Please design the carrier for the electronics inside a robot's base, 200 a year. Datum: x to the right, y forward, from the point between the drive wheels.

It is held between lower and upper hexagon posts, 13 mm across flats and tapped M6, at (±140, -140) and (±68, 10). Each pair squeezes it with up to 80 N.

On top stand:
- a computer, 0.6 kg, M4 at (-83 and -33, -170 and -46)
- a circuit board, M3 at (10 and 120, -185 and -55), 8 mm clear
- a contactor, M4 at (86 and 140, -15)
- a speaker, M3 at (-115, -42 and 12)

Leads with plugs up to 20 mm across pass near (0, -15), in three bundles. The shell comes down over it, with walls at x = ±178, y = -268 and y = 26, and lugs at the side walls' feet that reach in to x = ±158. Dry, indoors.

The load is only about a kilogram, so 2 mm aluminium sheet is enough, laser cut and folded on the brake. It needs no coating in this dry place.

The plate is 310 mm wide and runs from y = -200 to 22. That leaves 3 mm to the side walls' lugs and 4 mm to the front wall when the shell is lowered. The left and right edges are folded up 16 mm, which stiffens the plate between the front and rear posts.

Four 6.6 mm holes let an M6 stud join each lower post to its upper one. The devices' holes are 4.2 and 5.4 mm, for pressed-in M3 standoffs and nuts and M4 nuts, so a fitter needs no spanner underneath. Three 25 mm holes at x = -35, 0 and 35 take grommets with a 20 mm bore, which let fitted plugs through.

The part in build123d (millimetres):

```python
"""Shelf."""

import math
from build123d import *

THICK = 2
CLEAR = {3: 3.4, 4: 4.5, 5: 5.5, 6: 6.6}
CLINCH = {3: (4.2, 6.3, 1.5), 4: (5.4, 7.9, 2), 5: (6.4, 8.7, 2), 6: (8.7, 11, 4)}  # shank, body, height
WAY_HOLE = 25
POST_AT = [(-140, -140), (140, -140), (-68, 10), (68, 10)]
SHELF_HALF = 155
SHELF_REAR = -200
SHELF_FRONT = 22
SHELF_WAYS = [(x, -15) for x in (-35, 0, 35)]
COMPUTER_AT = (-58, -108)
COMPUTER_HOLES = [(x, y) for x in (-25, 25) for y in (-62, 62)]
SPEAKER_AT, SPEAKER_EARS = (-115, -15), [(0, -27), (0, 27)]
CONTACTOR_AT = (113, -15)
CONTACTOR_EARS = [(-27, 0), (27, 0)]
POWER_AT = (65, -120)
POWER_HOLES = [(x, y) for x in (-55, 55) for y in (-65, 65)]
CUT = Mode.SUBTRACT


def outline(corners):
    """A face through corners (u, v), or (u, v, radius) where they are rounded."""
    spots, turns, edges = [Vector(c[0], c[1]) for c in corners], [], []
    for k, (p, corner) in enumerate(zip(spots, corners)):
        r = corner[2] if len(corner) > 2 else 0
        a, b = (spots[k - 1] - p).normalized(), (spots[(k + 1) % len(spots)] - p).normalized()
        half = math.radians(a.get_angle(b)) / 2
        turns.append((p + a * r / math.tan(half), p + (a + b).normalized() * (r / math.sin(half) - r), p + b * r / math.tan(half)) if r else (p,))
    for turn, following in zip(turns, turns[1:] + turns[:1]):
        if len(turn) == 3:
            edges.append(Edge.make_three_point_arc(*turn))
        if (turn[-1] - following[0]).length > 1e-6:
            edges.append(Edge.make_line(turn[-1], following[0]))
    face = Face(Wire(edges))
    return face if face.normal_at().Z > 0 else -face


def folded(path, t, r=None):
    """The section of a bent sheet that lies to the left of the path; the inside radius is r, or one thickness."""
    r, spots = r or t, [Vector(*p) for p in path]
    normals = [Vector(a.Y - b.Y, b.X - a.X).normalized() for a, b in zip(spots, spots[1:])]
    near, far = [], []
    for p, a, b in zip(spots, normals[:1] + normals, normals + normals[-1:]):
        q, turn = p + (a + b) * t / (1 + a.dot(b)), a.cross(b).Z
        radii = (0, 0) if abs(turn) < 1e-6 else (r + t, r) if turn > 0 else (r, r + t)
        near.append((p.X, p.Y, radii[0]))
        far.append((q.X, q.Y, radii[1]))
    return outline(near + far[::-1])


def discs(spots, d, plane=Plane.XY):
    return [plane * Pos(*p) * Face(Wire.make_circle(d / 2)) for p in spots]


def about(centre, spots):
    return [(centre[0] + x, centre[1] + y) for x, y in spots]


with BuildPart() as shelf:
    extrude(Plane.XZ.offset(-SHELF_REAR) * folded([(-SHELF_HALF, 16), (-SHELF_HALF, 0), (SHELF_HALF, 0), (SHELF_HALF, 16)], THICK), SHELF_REAR - SHELF_FRONT)
    for spots, d in ((POST_AT, CLEAR[6]), (SHELF_WAYS, WAY_HOLE), (about(POWER_AT, POWER_HOLES) + about(SPEAKER_AT, SPEAKER_EARS), CLINCH[3][0]),
                     (about(COMPUTER_AT, COMPUTER_HOLES) + about(CONTACTOR_AT, CONTACTOR_EARS), CLINCH[4][0])):
        extrude(discs(spots, d), THICK, mode=CUT)

result = shelf.part
```
